Cables leave a robot joint over the back of a round circuit board and twist by a full turn each way. A cable clip must hold them there so that the twist never reaches the board's plugs. This part carries that clip. Datum: the joint's axis, on the tops of the board's posts.

- Posts: two, M2, at (19.4, 19.4) and (19.4, −19.4), standing 7 mm above the board.
- Clip: one M3 × 6 screw at (26, 0). The clip's foot is 8 mm wide and 1.6 mm thick. Nothing can be reached from below.
- Plugs and their leads fill the board up to x = 14.4.
- Nothing may stand outside the board's 60 mm diameter.
- Load: a 30 N tug on the cables during fitting.

Each robot has three, so 1200 are needed a year.

The part only has to span two posts and offer a thread, so it is a flat piece of 2 mm stainless sheet, cut by laser and tapped. No nut is needed below; the M3 finds four turns in the sheet.

A straight strip between the posts would miss the clip's place at x = 26. The strip is therefore an arc, 5 mm wide, that bows out through that point. It stays at least 2.5 mm away from the plugs and within the 60 mm circle. Round the thread it widens to 8 mm, to match the clip's foot. The post holes are 2.2 mm.

At 30 N in the middle of the 39 mm span, the bending stress is 30×39/4 divided by 5×2²/6, about 90 MPa. Stainless 304 yields at about 200 MPa. The screw's end stands 2.4 mm below the sheet, 4.6 mm above the board.

The model, in FreeCAD:

```python
"""Clip bridge small."""

import math
import FreeCAD as App
import Part
from FreeCAD import Vector

body_d = 60
stator_d = 50
post = 2
shield_pcd = (body_d + stator_d) / 2
CLIP_W = 8
BRIDGE_T = 2
tap = 3

ends = [Vector(shield_pcd / 2 * math.cos(math.radians(a)), shield_pcd / 2 * math.sin(math.radians(a)), 0) for a in (-45, 45)]
middle = Vector((body_d - CLIP_W) / 2, 0, 0)

# Curved slot through the two posts and the clip's seat
half_w = post + 0.5
center = Part.Arc(ends[0], middle, ends[1]).toShape().Curve.Center
out = [(p - center).normalize() for p in (ends[0], middle, ends[1])]
outer = [p + n * half_w for p, n in zip((ends[0], middle, ends[1]), out)]
inner = [p - n * half_w for p, n in zip((ends[0], middle, ends[1]), out)]
tip_0 = ends[0] + Vector(out[0].y, -out[0].x, 0) * half_w
tip_1 = ends[1] + Vector(-out[2].y, out[2].x, 0) * half_w
profile = Part.Wire([
    Part.Arc(outer[0], outer[1], outer[2]).toShape(),
    Part.Arc(outer[2], tip_1, inner[2]).toShape(),
    Part.Arc(inner[2], inner[1], inner[0]).toShape(),
    Part.Arc(inner[0], tip_0, outer[0]).toShape(),
])
bridge = Part.Face(profile).extrude(Vector(0, 0, BRIDGE_T))
bridge = bridge.fuse(Part.makeCylinder(CLIP_W / 2, BRIDGE_T, middle)).removeSplitter()

holes = [Part.makeCylinder(post / 2 + 0.1, BRIDGE_T + 2, p - Vector(0, 0, 1)) for p in ends]
holes.append(Part.makeCylinder(tap / 2, BRIDGE_T + 2, middle - Vector(0, 0, 1)))
for hole in holes:
    bridge = bridge.cut(hole)

result = bridge
Part.show(result)
```
